At the lower end of a vertical ball-screw axis, one block carries the screw's free end and an end-stop buffer. Datum: the body's end face, outward positive; heights from the mounting face; the screw's axis is central at 40 mm.

- Bearing 26 × 8 mm, from −7 to +1 mm, free to slide as the screw warms.
- Buffer ring, 27 mm outside, 18 mm bore, 18 mm long, its free face at −31 mm. A runaway pushes it outward with 2.4 kN.
- Body: M4 threads 46 mm either side at heights 17 and 27 mm; a 4 mm dowel at −46 mm, height 8 mm, standing out 6 mm.
- The screw sets the block's position; there are no fixtures.
- A sealing strip ends on it: height 65 mm, M3 screws at ±18 mm, 6 mm out.
- End cover: flat face at +12 mm, M4 screws at ±27 mm (height 54) and ±37 mm (height 9). Its walls reach back to the body around the block. The room inside them is 102 mm wide from height 3.5 to 37 mm and 68 mm wide from there to 62 mm, and 0.2 mm less on each side at the flat face. Its top has a notch for the strip's end, 50.6 mm wide at the narrowest.
- 600 a year.

Milled from 6061: a 12 mm plate with a 36 mm boss reaching 17 mm into the body.

The boss places the buffer. Its 26 mm seat grips the 27 mm ring, which swells into a 27.4 mm groove at the bottom. A 4 mm web separates it from the bearing. The bearing seat is 26.02 mm, open outward and 2 mm deeper than the bearing, so the screw can grow either way.

To let the screw place the block, the bolt holes are 4.5 mm and the dowel hole is a slot aimed at the screw. The block can't turn, but it can shift.

The buffer pushes above the screws; the upper two take about 1.4 kN each. The ears under their heads are 7 mm thick, which sinks the heads below the cover's face. Bending there: 2,200 N × 4.5 mm / (19 × 7² / 6) = 64 MPa.

A tongue 50 mm wide rises to 65 mm for the strip's two screws.

CAD program (build123d, mm):

```python
"""Z idle block."""

import math
from dataclasses import dataclass
from functools import cache
from typing import NamedTuple
from build123d import *

H = Vector(0, 1, 0)
U = Vector(0, 0, 1)
SIDES = (-1, 1)
DEPTH = 65                      # mounting face to the lips that the strip lies on
AXIS_H = 40                     # screw and motor axis
MOUNT_PITCH = 116
RELIEF = 0.5                    # the end pieces stand back from the mounting face, so that only the base bears
OVERTRAVEL = 6                  # from the end of the stroke to the buffer
LEAD_IN = 0.5
MILL_R = 3.5                    # inside corners that a 6.35 cutter leaves
DOWEL_D = 4
DOWEL_IN = 6
DOWEL_SLOT = 0.6                # the dowel's slot is so much longer than wide
LOCKNUT_AT = 56
LOCKNUT_L = 16
SPACER_L = 6
BEARING_W = 8
FLOAT_D = 26
RETAINER_NOSE = 2.5
RETAINER_GAP = 0.4              # under its flange, so that its nose bears on the outer rings
BUFFER_D = 26
BUFFER_BORE = 18
BUFFER_L = 18
BUFFER_SEAT = 4
BUFFER_GROOVE_D, BUFFER_GROOVE_W = 27.4, 2       # the buffer swells into it, and stays
IDLE_BOSS_D = 36
NUT_FLANGE_T = 10
BEARINGS_AT = LOCKNUT_AT + LOCKNUT_L + SPACER_L
RETAINER_AT = BEARINGS_AT + 2 * BEARING_W
FLOAT_SEAT_END = -9
CLAMP_W = 9
END_CAP_L = 15
END_CAP_FLOOR = 3
IDLE_T = END_CAP_L - END_CAP_FLOOR
IDLE_EAR_T, IDLE_SCREW_H, IDLE_DOWEL_H = 7, (17, 27), 8
NIPPLE_U = 13
NUT_PORT = 10                   # the nut's oil hole, from the end of its body
SENSOR_FIRST = 16
SENSOR_STEP = 28.5
TRIP = 2                        # a limit switch trips so far beyond the stroke


class Guide(NamedTuple):
    """A profile rail and its block, to catalogue sizes."""
    rail_w: float
    rail_h: float
    pitch: float
    screw: int
    sink: float
    block_w: float
    block_l: float
    height: float
    gap: float
    holes: float
    thread: float
    port: float                 # for grease, on top of one end cap, from the block's middle


@dataclass(frozen=True)
class Module:
    name: str
    length: float               # of the base
    width: float
    upper: float                # width above the shoulders
    shoulder: float
    mount_w: float              # the line of the mounting holes in each shoulder
    hole_w: float               # and of the holes in its ends
    first_hole: float
    strip: float
    clamp_w: float              # the screws of the strip clamps
    stroke: float
    home: float                 # middle of the carriage at the motor end of its stroke
    pose: float
    block_t: float
    block_top: float
    housing: tuple              # width, top, length
    brake: bool
    pads: tuple                 # w of their holes, pitch, length, inner and outer w
    cap: tuple                  # half length, its flat part, half width and height at the ends
    cap_screws: tuple           # of the end cap
    flag: tuple                 # u of the ends of its blade; Z's is short and offset, so that its switches stand clear of the adapter's bolts
    sensor_h: float             # the face that the switches stand on
    # all that follows lies inside, but for the clips and the plug
    lead: float
    nut_l: float
    guide: Guide
    rail_w: float
    rail_seat: float
    rail_span: tuple
    cavity: tuple               # half widths below, above and between the lips; h of the knee
    magnet_w: float
    end_wall: float             # of the end cap
    saddle: tuple               # toward the motor, toward the idle end, half width, underside
    block_pitch: float
    table_screws: tuple         # w and u of each pair
    table_dowels: tuple
    guide_feed: tuple           # w and u of the grease's way from its inlet to the groove across the saddle
    nut_feed: tuple             # and from the other inlet to the middle line
    rollers: tuple              # u of the lifting and of the pressing roller, outer w of the horns
    housing_screws: tuple
    clips: tuple
    plug_u: float               # where the leads of the switches enter their plug

    @property
    def flange(self):
        """u of the motor's flange face."""
        return -self.block_t - self.housing[2]

    @property
    def boss_l(self):
        return self.flange + RETAINER_AT + RETAINER_NOSE - RETAINER_GAP

    @property
    def idle_boss_l(self):
        """It brings the idle-end buffer to where the nut's flange meets it."""
        return self.length - BUFFER_L + BUFFER_SEAT - (self.home + self.stroke + OVERTRAVEL + self.saddle[1] + NUT_FLANGE_T)

    @property
    def saddle_seat(self):
        return self.rail_seat + self.guide.height

    @property
    def blocks(self):
        middle = (self.saddle[1] - self.saddle[0]) / 2
        return [(s * self.rail_w, middle + k * self.block_pitch / 2) for s in SIDES for k in SIDES]

    @property
    def ports(self):
        """The blocks' grease ports face each other."""
        return [(w, u - math.copysign(self.guide.port, u)) for w, u in self.blocks]

    @property
    def nut_port(self):
        return self.saddle[1] + NUT_FLANGE_T - self.nut_l + NUT_PORT

    @property
    def mounts(self):
        return list(range(self.first_hole, self.length, MOUNT_PITCH))

    @property
    def clamps(self):
        """u of the two strip clamps: on the bearing block's boss where the block stands proud, else on its plate."""
        return (CLAMP_W / 2 + 0.5 if self.block_top > DEPTH else CLAMP_W / 2 + 0.5 - self.block_t, self.length + IDLE_T / 2)

    @property
    def sensor_rails(self):
        return (self.home - TRIP + self.flag[0] - SENSOR_FIRST, self.home + self.stroke + TRIP + self.flag[1] - SENSOR_FIRST)

    @property
    def sensors(self):
        """u of the motor-end limit, the home switch and the idle-end limit."""
        near, far = (u + SENSOR_FIRST for u in self.sensor_rails)
        return (near, near + SENSOR_STEP, far)


Z = Module("Z", length=452, width=108, upper=74, shoulder=40, mount_w=46, hole_w=46, first_hole=24, strip=62, clamp_w=18,
           stroke=250, home=101, pose=114, block_t=15, block_top=77, housing=(66, 75, 69), brake=True,
           pads=(38, 44, 19, 31.5, 45), cap=(81, 56, 42, 74.5), cap_screws=((27, 54), (37, 9)), flag=(5, 18), sensor_h=26,
           lead=10, nut_l=47, guide=Guide(12, 8, 25, 3, 4.5, 27, 45.4, 13, 3, 20, 3.5, 19), rail_w=18, rail_seat=7,
           rail_span=(20, 420), cavity=(36, 33, 25, 33), magnet_w=28.5, end_wall=3, saddle=(61, 54, 23.5, 17), block_pitch=54,
           table_screws=((17.5, -22), (17.5, 22)), table_dowels=((0, -27), (17.5, 13)),
           guide_feed=((-12, -NIPPLE_U), (0, -NIPPLE_U), (0, -3.5)), nut_feed=((-18, NIPPLE_U), (-4, 27)),
           rollers=(38, 74, 37.5), housing_screws=((26, 10), (26, 68)), clips=(215, 310), plug_u=48)
TAP_DRILL = {3: 2.5, 4: 3.3, 5: 4.2, 6: 5, 8: 6.8}
PITCH = {3: 0.5, 4: 0.7, 5: 0.8, 6: 1, 8: 1.25}
CLEARANCE = {3: 3.4, 4: 4.5, 5: 5.5, 6: 6.6, 8: 9}
SLIP = 0.02
POINT = 118


class Bore(NamedTuple):
    """One drilled hole, with what is done to it afterwards."""
    at: Vector
    along: Vector
    drill: float
    depth: float                # at full diameter
    through: bool = False
    tap: int = 0
    ream: float = 0
    finished: float = 0         # depth of the thread, or of the reamed part
    sink: float = 0
    sink_depth: float = 0
    cone: float = 0
    slot: Vector = None         # it is milled to a short slot that way, in place of reaming


def tapped(points, along, size, depth, through=False):
    deep = depth if through else depth + 3 * PITCH[size]
    return [Bore(Vector(p), along, TAP_DRILL[size], deep, through, tap=size, finished=depth) for p in points]


def reamed(points, along, d, depth, through=False):
    return [Bore(Vector(p), along, round(d) - 0.2, depth if through else depth + 0.5, through, ream=d, finished=depth) for p in points]


def drilled(points, along, d, depth, through=True):
    return [Bore(Vector(p), along, d, depth, through) for p in points]


def turned(profile):
    """The solid that a profile of (radius, z) makes about Z."""
    with BuildPart() as body:
        with BuildSketch(Plane.XZ):
            with BuildLine():
                Polyline(*profile, close=True)
            make_face()
        revolve(axis=Axis.Z)
    return body.part


@cache
def hole_shape(drill, depth, through, tap, ream, finished, sink, sink_depth, cone):
    r, wide = drill / 2, (tap or ream or drill) / 2
    if sink:
        wall = [(sink / 2, 0), (sink / 2, sink_depth), (wide, sink_depth)]
    elif cone:
        wall = [(cone / 2, 0), (wide, cone / 2 - wide)]
    else:
        wall = [(wide + 0.3, 0), (wide, 0.3)] if ream else [(wide, 0)]
    wall += [(wide, finished), (r, finished), (r, depth)] if 0 < finished < depth else [(wide, depth)]
    return turned([(0, 0), *wall, (0, depth if through else depth + r / math.tan(math.radians(POINT / 2)))])


def hole_room(b):
    if b.slot is None:
        return Plane(b.at, z_dir=b.along).location * hole_shape(*b[2:-1])
    with BuildPart() as room:
        with BuildSketch():
            SlotCenterToCenter(DOWEL_SLOT, b.ream)
        extrude(amount=b.finished)
        add(hole_shape(*b._replace(ream=0, finished=0, cone=b.ream + 0.6)[2:-1]))
    return Plane(b.at, x_dir=b.slot, z_dir=b.along).location * room.part


def holes(*groups):
    """Cuts lists of Bore into the part that is being built."""
    add([hole_room(b) for group in groups for b in group], mode=Mode.SUBTRACT)


def outline(corners):
    """A face from its corners, (x, y) or (x, y, radius)."""
    with BuildSketch() as sketch:
        with BuildLine():
            Polyline(*[c[:2] for c in corners], close=True)
        make_face()
        for c in corners:
            if len(c) > 2:
                fillet(sketch.vertices().sort_by_distance((*c[:2], 0))[0], c[2])
    return sketch.sketch


def prism(corners, plane, amount, mode=Mode.ADD, taper=0):
    """Extrudes an outline from a plane, in the part that is being built."""
    extrude(plane * outline(corners), amount, dir=plane.z_dir, taper=taper, mode=mode)


def mirrored(half, other=None):
    return [*half, *[(-c[0], *c[1:]) for c in reversed(other or half)]]


def oblong(x0, x1, y0, y1, r=0):
    return [(x, y, r) if r else (x, y) for x, y in ((x0, y0), (x1, y0), (x1, y1), (x0, y1))]


def across(u):
    """The plane of sections, (w, h)."""
    return Plane.XY.offset(u)


def on_axis(profile):
    """Cuts a turned room on the screw's axis."""
    add(Pos(0, AXIS_H, 0) * turned(profile), mode=Mode.SUBTRACT)


def rim(part, axis, at):
    """The outer edges of the flat faces at that place."""
    return [e for f in part.faces().filter_by(axis).filter_by_position(axis, at - 0.01, at + 0.01) for e in f.outer_wire().edges()]


def shoulder_points(m, heights, u):
    return [(s * m.hole_w, h, u) for s in SIDES for h in heights]


def end_dowel(m, h, u):
    return [(-m.hole_w, h, u)]


def clocking_slot(m, h, along):
    """For the dowel of an end block. It points at the screw: the block can't turn, but is free to find the screw's axis."""
    hole = reamed(end_dowel(m, h, 0), along, DOWEL_D + SLIP, DOWEL_IN + 0.5)[0]
    return [hole._replace(slot=Vector(m.hole_w, AXIS_H - h, 0).normalized())]


def clamp_points(m, h, ends=(0, 1)):
    return [(s * m.clamp_w, h, m.clamps[k]) for k in ends for s in SIDES]


def end_outline(m, inset=0, top=DEPTH, inside=1.0):
    """Half of the stepped outline that the end pieces share with the base."""
    side, upper, round_ = m.width / 2 - inset, m.upper / 2 - inset, max(3 - inset, 1.5)
    return [(side, RELIEF + inset, round_), (side, m.shoulder - inset, round_), (upper, m.shoulder - inset, inside + inset), (upper, top - inset, round_)]


def tongue_w(m):
    """Half width of the idle block's tongue, which carries the strip's end."""
    return m.clamp_w + 7


def idle_outline(m):
    inset = m.end_wall + 0.4
    *lower, (upper, top, r) = end_outline(m, inset)
    return mirrored([*lower, (upper, top - 2.6, r), (tongue_w(m), top - 2.6, MILL_R), (tongue_w(m), DEPTH)])


def idle_ear(m, s):
    """The recess in which the heads of the block's screws lie under the cap."""
    (low, high), inner, outer = (IDLE_SCREW_H[0] - 4.5, IDLE_SCREW_H[1] + 4.5), s * (m.hole_w - 4.5), s * m.width / 2
    return [(outer, low), (inner, low, MILL_R), (inner, high, MILL_R), (outer, high)]


def idle_holes(m):
    return {"screws": drilled(shoulder_points(m, IDLE_SCREW_H, IDLE_EAR_T), -U, CLEARANCE[4], IDLE_EAR_T),
            "dowels": clocking_slot(m, IDLE_DOWEL_H, U),
            "cap": tapped([(s * w, h, IDLE_T) for w, h in m.cap_screws for s in SIDES], -U, 4, IDLE_T, True),
            "clamp": tapped([(w, h, u - m.length) for w, h, u in clamp_points(m, DEPTH, [1])], -H, 3, 6)}


FLOAT_SEAT_D = FLOAT_D + 0.02


def buffer_groove(start):
    return oblong(0, BUFFER_GROOVE_D / 2, start, start + BUFFER_GROOVE_W)


m = Z

boss, web = -m.idle_boss_l, BUFFER_SEAT - m.idle_boss_l
with BuildPart() as part:
    prism(idle_outline(m), across(0), IDLE_T)
    chamfer(rim(part, Axis.Z, IDLE_T), LEAD_IN)
    with BuildSketch(across(boss)):
        with Locations((0, AXIS_H)):
            Circle(IDLE_BOSS_D / 2)
    extrude(amount=m.idle_boss_l)
    for s in SIDES:
        prism(idle_ear(m, s), across(IDLE_EAR_T), IDLE_T, Mode.SUBTRACT)
    on_axis([(0, boss), (BUFFER_D / 2 + LEAD_IN, boss), (BUFFER_D / 2, boss + LEAD_IN), (BUFFER_D / 2, web), (BUFFER_BORE / 2, web),
             (BUFFER_BORE / 2, FLOAT_SEAT_END), (FLOAT_SEAT_D / 2, FLOAT_SEAT_END), (FLOAT_SEAT_D / 2, IDLE_T - LEAD_IN),
             (FLOAT_SEAT_D / 2 + LEAD_IN, IDLE_T), (0, IDLE_T)])
    on_axis(buffer_groove(web - BUFFER_GROOVE_W))
    holes(*idle_holes(m).values())

result = part.part
```
